When a robot's disinfectant tank is overfilled, the surplus must leave through its top into a rubber hose of 12 mm bore and 16 mm outside, held by a 6 mm wide clamp. The connection sits in a 15 mm hole in the tank's 3.5 mm HDPE wall and must never leak or work loose; a metal plate, 4 to 7 mm above the tank, leaves a 24 mm hole round it, and the hose goes straight up from there. It meets dilute hydrogen peroxide and hypochlorous acid, and 200 are made a year.

A weld is the surest joint to an HDPE tank, so this part is HDPE too. It is round throughout, and at 200 a year it is turned from rod.

- Spigot: 14.9 mm in the 15 mm hole, and 3.5 mm long, so it ends flush with the inside of the wall.
- Flange: 18 mm across and 3 mm thick. It sets the depth, gives the weld an edge on the tank's top, and clears the plate's hole by 3 mm all round.
- Hose tail: 12.6 mm, so the 12 mm hose is stretched on. It is 16 mm long, which leaves room for the clamp on either side, and its last 2 mm taper to start the hose.
- Bore: 10 mm, which leaves a wall of 1.3 mm under the clamp.

The model, in build123d:

```python
"""Overflow nipple. Its flange lies on the tank's top."""

from build123d import *

TANK_WALL = 3.5
DRAIN_SPIGOT_D = 15
BARB_D, BARB_BORE, BARB_L = 12.6, 10, 16
NIPPLE_D = 18
NIPPLE_FLANGE_T = 3


def half_section(points):
    """Radius and height, for a turned piece."""
    with BuildSketch(Plane.XZ) as section:
        Polygon(*points, align=None)
    return section.sketch


flange, spigot, barb, bore, tip = NIPPLE_D / 2, DRAIN_SPIGOT_D / 2 - 0.05, BARB_D / 2, BARB_BORE / 2, NIPPLE_FLANGE_T + BARB_L
with BuildPart() as nipple:
    revolve(half_section([(bore, -TANK_WALL), (spigot - 0.5, -TANK_WALL), (spigot, 0.5 - TANK_WALL), (spigot, 0), (flange, 0), (flange, NIPPLE_FLANGE_T), (barb, NIPPLE_FLANGE_T), (barb, tip - 2), (barb - 0.5, tip), (bore, tip)]), Axis.Z)

result = nipple.part
```
